Air pressure for a research aircraft's airspeed is taken at the front of its nose boom. You are designing the tube between boom and tip; it also has to sense static pressure.

From the boom's front face, forward in mm: the boom's bore is 6.0, and the tube enters it by 14. A brass tip, 5.9 outside, starts at 81 and ends at 85. Its spigot, 3.84 across and 5 long, points back into the tube. A 1.6 hose for total pressure runs through the middle to the tip. The space round that hose is the static chamber, closed by a stopper behind the tube.

Speeds are 20 to 50 m/s, with sideslip, rain and handling on the ground. One a year.

The tube must match the tip outside, since a step would disturb the static pressure. It is therefore 5.9 mm outside, and a 1 mm wall leaves a 3.9 mm bore for the tip's spigot and for air round the hose. Stainless 304 resists rain and knocks. Tube of 5.9 mm isn't stocked, so I saw it from 6 × 1 tube to 14 + 81 = 95 mm and grind the outside down to 5.9. The bore is then 4.0 mm instead of the 3.9 drawn, and the wall 0.95; adhesive fills the 0.08 mm round the tip's spigot. So that this play leaves no step, tip and tube lie in one V-block while it sets.

The air speeds up round the tip and needs length to settle. I put the static holes six diameters behind the tip's front, 6 × 5.9 = 35.4 mm. They are then still about 50 mm ahead of the boom's thicker front end.

There are four holes of 1 mm, a quarter turn apart. In sideslip one side reads high and the other low, and the common chamber averages them. The holes must be free of burrs, which would shift the reading.

The model, in FreeCAD:

```python
"""Probe tube. z runs forward from its rear end, which lies 14 mm behind the boom's front face."""

import FreeCAD as App
import Part
from FreeCAD import Vector


def rod(diameter, start, end):
    way = Vector(*end) - Vector(*start)
    return Part.makeCylinder(diameter / 2, way.Length, Vector(*start), way)


def make_tube(diameter, wall, length):
    outside = Part.makeCylinder(diameter / 2, length)
    bore = Part.makeCylinder(diameter / 2 - wall, length)
    return outside.cut(bore)


BOOM_OUT = 453
PROBE = (5.9, 1)
PROBE_OUT = 538
PROBE_IN = 14
TIP = 4
STATIC_HOLES = 6 * PROBE[0]
PROBE_LENGTH = PROBE_OUT - TIP - BOOM_OUT + PROBE_IN


def make_probe_tube():
    z = PROBE_LENGTH + TIP - STATIC_HOLES
    probe = make_tube(*PROBE, PROBE_LENGTH)
    return probe.cut([rod(1, (0, -4, z), (0, 4, z)), rod(1, (-4, 0, z), (4, 0, z))])


result = make_probe_tube()
Part.show(result)
```
